On a wafer test card, five ground needles and the screens of four coaxial lines must meet in one common conductor close behind the needle row. Each card has two such places, so 600 a year.

Heights are from the insulating plate it is bonded to; x is measured from the tip row, y from its middle.
- The needle ends come down at x = 12.5, y = −2.8 to 2.8, undersides 7.75 mm up.
- The coax screens, Ø0.65 mm, and a ground lead near each end are soldered on from above.
- Signal wires pass beneath, in a band 31.3 mm wide and up to 6 mm high.
- Free room on the plate: x from 10.5 to 14.4, y up to ±28.
- An accidental push of 3 N must not flatten it.
- 20 to 85 °C.

It has to conduct, take solder all along its top and step over a band of wires. A bridge bent from copper strip does all three. The blank is laser-cut from 0.5 mm sheet and formed over a mandrel, feet first.

The top face stands at 7.75 mm, where the needle ends rest on it. Below it 7.25 mm is clear, and the legs are 35 mm apart inside, so the wire band has nearly 2 mm to spare at each side. A 3 mm foot turns outwards at each end for the bond. The strip is 3.2 mm wide, which fits the free room and gives the screens a good length to lie on. All four bends have one inside radius, 0.5 mm, equal to the thickness.

A 3 N push at mid-span, taking the ends as free to turn, gives 3 × 35 / 4 = 26 N·mm on a section of 0.133 mm³, or 197 MPa. That is about what half-hard copper bears, so there is no reserve for a careless thumb.

CAD program (OpenSCAD, mm):

```openscad
// Ground strip. A copper bridge over the signal wires.
// It stands on the field plate at z = 0; x = 0 is its own middle, 12.5 mm behind the tip row.

$fn = 96;

TIP_H = 11;  // tips over the field plate
NEEDLE_D = 0.1;
SLOPE = 7;
TIP_LEAN = 6;
UPPER = 0.3;  // knee of the upper layer, under the tips
GROUND_NEEDLE = [UPPER, 20, 6];  // knee, dip, shank: behind the bed the shanks dip away from the wafer
DIP_X = 6.9;
STRIP_W = 3.2;
STRIP_L = 36;
STRIP_T = 0.5;
STRIP_R = 0.5;
STRIP_FOOT = 3;

function polar(radius, angle) = radius * [cos(angle), sin(angle)];

function knee(depth) = [depth * tan(TIP_LEAN), -depth];

// [x, z] from the tip, on the slope that starts at a knee of this depth
function on_slope(x, depth) = [x, -depth - (x - knee(depth)[0]) * tan(SLOPE)];

// [x, z] at the end of a needle's shank
function on_shank(needle) = on_slope(DIP_X, needle[0]) + polar(needle[2], -needle[1]);

STRIP_H = TIP_H + on_shank(GROUND_NEEDLE)[1] - NEEDLE_D / 2;  // the ground needles end on the strip

leg = (STRIP_L - STRIP_T) / 2;
toe = STRIP_L / 2 + STRIP_FOOT;
low = STRIP_T / 2;
high = STRIP_H - STRIP_T / 2;
bend = STRIP_R + low;  // radius of the strip's middle line

// a quarter turn or so, as points
function arc(centre, radius, from, to, steps = $fn / 4) =
    [for (i = [0 : steps]) centre + polar(radius, from + (to - from) * i / steps)];

// one face of the strip from toe to toe, this far above its middle line
function face(off) = concat(
    [[-toe, low + off]],
    arc([-leg - bend, low + bend], bend - off, -90, 0),
    arc([-leg + bend, high - bend], bend + off, 180, 90),
    arc([leg - bend, high - bend], bend + off, 90, 0),
    arc([leg + bend, low + bend], bend - off, 180, 270),
    [[toe, low + off]]
);

function reverse(points) = [for (i = [len(points) - 1 : -1 : 0]) points[i]];

module strip() {
    rotate([90, 0, 90])
        linear_extrude(STRIP_W, center = true)
            polygon(concat(face(STRIP_T / 2), reverse(face(-STRIP_T / 2))));
}

strip();
```
